The hull of our 3 m uncrewed boat is two ASA halves with 3.8 mm walls, butted on the centreline. I need a piece that backs this seam from inside along the forward bilge.

Measured aft from the stem, a poured fillet ends at 330 mm and a pad begins at 1,290. Between them the keel line is straight. At 50 mm off centre the bottom has risen about 13 mm at the forward end and 3 at the aft end. Frames cross at 681 and 1,145; their notches are 65 mm wide and leave 3.3 mm above the hull.

Grounding can pull the seam open with up to 65 N per mm of length, worst near the aft end. Bilge water lies here. The piece goes into one half first and should guide the other into line. We build 120 boats a year.

The seam needs a doubler that follows a changing curve and fits under two frames. ASA bonds to the hull with the same methacrylate and expands with it.

- **Process:** vacuum forming from 3 mm sheet gives the twist from the veed bow to the flatter bilge in one piece. A flat strip would have to be forced down and would peel at its edges.
- **Width:** 64 mm puts 32 mm on each half. With a matching strap outside, each takes half of the 65 N/mm, and its bond sees 32.5 / 32 = 1.0 MPa in shear.
- **Thickness:** 2.8 mm as formed. If the butt joint carried nothing, the direct stress in this strap alone would be 65 / 2.8 = 23 MPa, below the 42 or so that ASA bears, but bending comes on top. With 0.1 mm of glue below, it leaves 0.4 mm under the frames.
- **Bending:** alone, this strap would be too weak for the grounding load. Its middle lies 3.4 mm above the middle of the hull's wall, which would add 65 x 3.4 / (2.8² / 6) = 169 MPa, about four times what ASA bears; the walls flex and ease this, but not nearly enough. The butt joint alone would see 65 / 3.8 = 17 MPa, too near the 20 or so that methacrylate bears. So the hull's designer is asked for a second ASA strap, 64 mm wide and 2.8 mm thick, bonded over the seam outside, along the same 959 mm, once the halves are joined. It needs a mould of its own and ends 25 mm ahead of the keel's shoe; paste fairs its fore end, so that the ground doesn't lift it. The two offsets cancel, and each strap carries 32.5 / 2.8 = 12 MPa. The seam bears the grounding load only with both straps on, so no boat should be built without the outer one, which isn't drawn yet.
- **Length:** 959 mm, which stops 0.5 mm short of the fillet and of the pad, so that neither holds it off the hull.

The section is plain, with no ribs to trap water or foul the notches.

CAD program (build123d, mm):

```python
"""Fore strap, inside the seam. The strap outside will be a piece of its own and isn't drawn yet."""

import functools
import math
from build123d import *

HULL_WALL, HULL_AFT, KEEL_Z = 3.8, 2984, 435
GLUE = 0.1  # frames are trimmed to the shell and filleted with methacrylate, which fills 3; drawn as a thin line
TRANSOM_PAD_T = 8
STATIONS = [0, 0.002, 0.008, 0.025, 0.06, 0.12, 0.2, 0.31, 0.45, 0.6, 0.75, 0.87, 0.96, 1]  # shares of a waterline's length
WATERLINES = [  # height, stem, faired end, half-breadths at the inner stations
    (800, 96, 3540, [26, 52, 102, 169, 256, 327, 355, 361, 360, 352, 341, 315]),
    (752, 88, 3520, [22, 45, 87, 149, 233, 307, 347, 358, 358, 351, 335, 285]),
    (706, 64, 3470, [16, 32, 63, 115, 193, 270, 328, 349, 350, 342, 312, 233]),
    (660, 38, 3380, [12, 24, 47, 89, 157, 231, 299, 334, 337, 326, 286, 191]),
    (610, 17, 3220, [11, 21, 39, 72, 129, 197, 267, 313, 318, 304, 260, 163]),
    (560, 5, 2990, [11, 20, 35, 62, 108, 167, 232, 283, 292, 277, 233, 144]),
    (512, 0, 2700, [10, 19, 32, 54, 88, 134, 189, 237, 251, 239, 198, 121]),
    (474, 10, 2410, [10, 18, 29, 46, 70, 103, 142, 182, 198, 188, 155, 95]),
    (450, 36, 2140, [8, 15, 24, 35, 50, 70, 95, 121, 135, 130, 108, 66]),
    (439, 80, 1920, [5, 9, 14, 20, 27, 36, 47, 60, 68, 67, 56, 35]),
    (KEEL_Z, 135, 1760, [1, 2, 2, 2, 2, 2, 2, 2, 2, 2, 2, 2])]
KNOTS = [math.acos(1 - 2 * share) for share in STATIONS]
STRAP_W, STRAP_T = 64, 2.8  # a poured fillet, two straps and the pads back the centre seam from deck to transom
STEM_FILLET = [(106, 774), (80, 706), (54, 660), (34, 610), (22, 560), (18, 512), (28, 478), (56, 456), (135, 445), (330, 444)]  # its inner edge
KEEL_PAD_L = 260
PUMP_PAD_AFT = 1772
SHELF_Z = 620
KEEL_X = 1420


def between(x0, x1, y0, y1, radius=0, mode=Mode.ADD):
    """A rectangle in the sketch, by its edges."""
    with Locations(((x0 + x1) / 2, (y0 + y1) / 2)):
        RectangleRounded(x1 - x0, y1 - y0, radius, mode=mode) if radius else Rectangle(x1 - x0, y1 - y0, mode=mode)


def waterline(half, knots=KNOTS):
    """One closed waterline through the points of its starboard half, from the stem aft."""
    ring = [*half, *(Vector(p.X, -p.Y, p.Z) for p in half[-2:0:-1])]
    return Edge.make_spline(ring, periodic=True, parameters=[*knots, *(2 * math.pi - k for k in knots[-2::-1])])


def offsets(z, stem, end, halves):
    return [Vector(stem + share * (end - stem), y, z) for share, y in zip(STATIONS, [0, *halves, 0])]


@functools.cache
def hull_skin():
    return hull_loft(0).faces().sort_by(SortBy.AREA)[-1]


@functools.cache
def hull_loft(wall):
    """The hull's moulded form, or the room inside a wall of that thickness."""
    count = len(WATERLINES)
    girths = [Edge.make_spline(list(points), parameters=list(range(count))).geom_adaptor() for points in zip(*(offsets(*row) for row in WATERLINES))]
    lines = [waterline([Vector(girth.Value(k / 2)) for girth in girths]) for k in range(2 * count - 1)]
    if wall:
        knots = sorted([*KNOTS, *((a + b) / 2 for a, b in zip(KNOTS, KNOTS[1:]))])
        rows = [[Vector(line.geom_adaptor().Value(k)) for k in knots] for line in lines[:-1]]
        rows = [[p - hull_skin().normal_at(p) * wall for p in row] for row in rows]
        rows[0] = [Vector(p.X, p.Y, WATERLINES[0][0]) for p in rows[0]]
        lines = [*(waterline(row, knots) for row in rows), lines[-1].moved(Pos(0, 0, wall))]
    return Solid.make_loft([Wire([line]) for line in lines])


def strap_ends():
    return {"Fore strap": (STEM_FILLET[-1][0] + 0.5, KEEL_X - KEEL_PAD_L / 2 - 0.5), "Aft strap": (PUMP_PAD_AFT + 0.5, HULL_AFT - TRANSOM_PAD_T - 0.5)}


def strap_zone(fore, aft, play=0):
    """What lies under a strap's upper face."""
    with BuildPart() as zone:
        with BuildSketch(Plane.XY.offset(400)):
            between(fore, aft, -STRAP_W / 2 - play, STRAP_W / 2 + play)
        extrude(amount=SHELF_Z - 400)
        add(hull_loft(HULL_WALL + GLUE).moved(Pos(0, 0, STRAP_T + play)), mode=Mode.SUBTRACT)
    return zone.part


name = "Fore strap"

with BuildPart() as strap:
    add(strap_zone(*strap_ends()[name]))
    add(hull_loft(HULL_WALL + GLUE), mode=Mode.INTERSECT)

result = strap.part
```
